Design the wedge that a stud pulls against a dovetail rib, to lock the tilting head of a dividing head in its iron base. Datum: the base's side face and the tilt axis.

- It slides in a 25 mm bore, 29.5 mm deep, parallel to the tilt axis and 76.5 mm from it.
- The rib's flank runs from 18.3 mm deep at 64.5 mm radius to 15.5 mm deep at 69.4 mm radius. The rib's rim is at 70 mm.
- An M10 stud on the bore's axis arrives from the inner end and pulls with 12.5 kN.
- The wedge must press the rib outward as well as sideways, without scoring it.
- When slack it must not stand proud of the base's side, because a flange swings past.
- Oil, coolant and fine chips are present.
- Two per head, 4,000 a year.

Brass is softer than the iron rib, so wear falls on the cheap part. C360 bar turns and taps freely, and the notch is then milled.

The body is 24.95 mm in diameter and 25 mm long, an easy slide in its bore. A lip reaches over the rib, and its underside follows the sloping flank. The stud's pull therefore also drives the rib outward onto its seat. Below the lip, a tail keeps the wedge straight in the bore. It is cut back to 70.15 mm radius, so it clears the rib's rim by 0.15 mm.

The thread fills the outer 15 mm. The stud stops 1 mm short of the face. With three quarters of the cylinder carrying shear, that is 12,500/(π × 10 × 14 × 0.75) = 38 MPa. The inner 10 mm is opened to 10.2 mm for the stud to pass. Sitting 2.5 mm below the base's side, the wedge has room to back off. The lip's pressure, estimated at 190 MPa, is the limit on tightening and is to be tested.

The model, in OpenSCAD:

```openscad
// Clamp wedge.

$fn = 96;
eps = 0.01;

RUN = 0.05;
BASE_W = 91;
RIB_R = 70;
RIB_W = 60;
RIB_LAND = 0.6;
FLANK_ANGLE = 30;
ROOT_R = 64.5;  // the flanks end in a vee

// Half the dovetail's width at this radius.
function flank(radius) = RIB_W / 2 - (RIB_R - RIB_LAND - radius) * tan(FLANK_ANGLE);

WEDGE_D = 25;
WEDGE_R = 76.5;
WEDGE_SUNK = 2.5;
WEDGE_EDGE = 0.5;
WEDGE_L = 25;
WEDGE_THREAD = 15;
STUD_HOLE = 10.2;
WEDGE_FACE = BASE_W / 2 - WEDGE_SUNK;

// the wedge's dovetail notch
LIP_Z = flank(ROOT_R + 0.7) - WEDGE_FACE;
TAIL_R = RIB_R + 0.15;
UNDERCUT_R = RIB_R + 0.35;
UNDERCUT_W = 12;
UNDERCUT_Z = flank(UNDERCUT_R) - WEDGE_FACE - UNDERCUT_W / 2;
UNDERCUT_ARC = (ROOT_R + RIB_R) / 2 / tan(FLANK_ANGLE) + UNDERCUT_W / 2;

// A cylinder about Z with both rims chamfered, its top at z = 0.
module body(d, l, edge) {
    rotate_extrude()
        polygon([
            [0, -l], [d / 2 - edge, -l], [d / 2, edge - l],
            [d / 2, -edge], [d / 2 - edge, 0], [0, 0]
        ]);
}

// A trapezoid swept about an axis along X, for the flank that grips the dovetail.
module undercut() {
    depth = WEDGE_D / 4 + 0.5;
    base = UNDERCUT_W / 2;
    tip = base - depth * tan(FLANK_ANGLE);
    translate([UNDERCUT_R - WEDGE_R, 0, UNDERCUT_Z + UNDERCUT_ARC])
        rotate([0, 90, 0])
            rotate_extrude($fn = 480)
                translate([UNDERCUT_ARC, 0])
                    polygon([[-base, 0], [-tip, -depth], [tip, -depth], [base, 0]]);
}

// Its lip grips the dovetail's flank and draws the rib onto the groove's floor;
// its tail guides it in the bore. -X points to the tilt axis.
// Z is the bore's axis, 76.5 mm from the tilt axis; z = 0 is the wedge's outer face,
// 2.5 mm below the base's side.
module wedge() {
    difference() {
        body(WEDGE_D - RUN, WEDGE_L, WEDGE_EDGE);
        translate([-WEDGE_R, 0, LIP_Z - WEDGE_L])
            cylinder(r = TAIL_R, h = WEDGE_L, $fn = 360);
        undercut();
        translate([0, 0, -WEDGE_L - eps])
            cylinder(d = STUD_HOLE, h = WEDGE_L - WEDGE_THREAD + eps);
        translate([0, 0, -WEDGE_THREAD - eps])
            cylinder(d = 10, h = WEDGE_THREAD + 2 * eps);
    }
}

wedge();
```
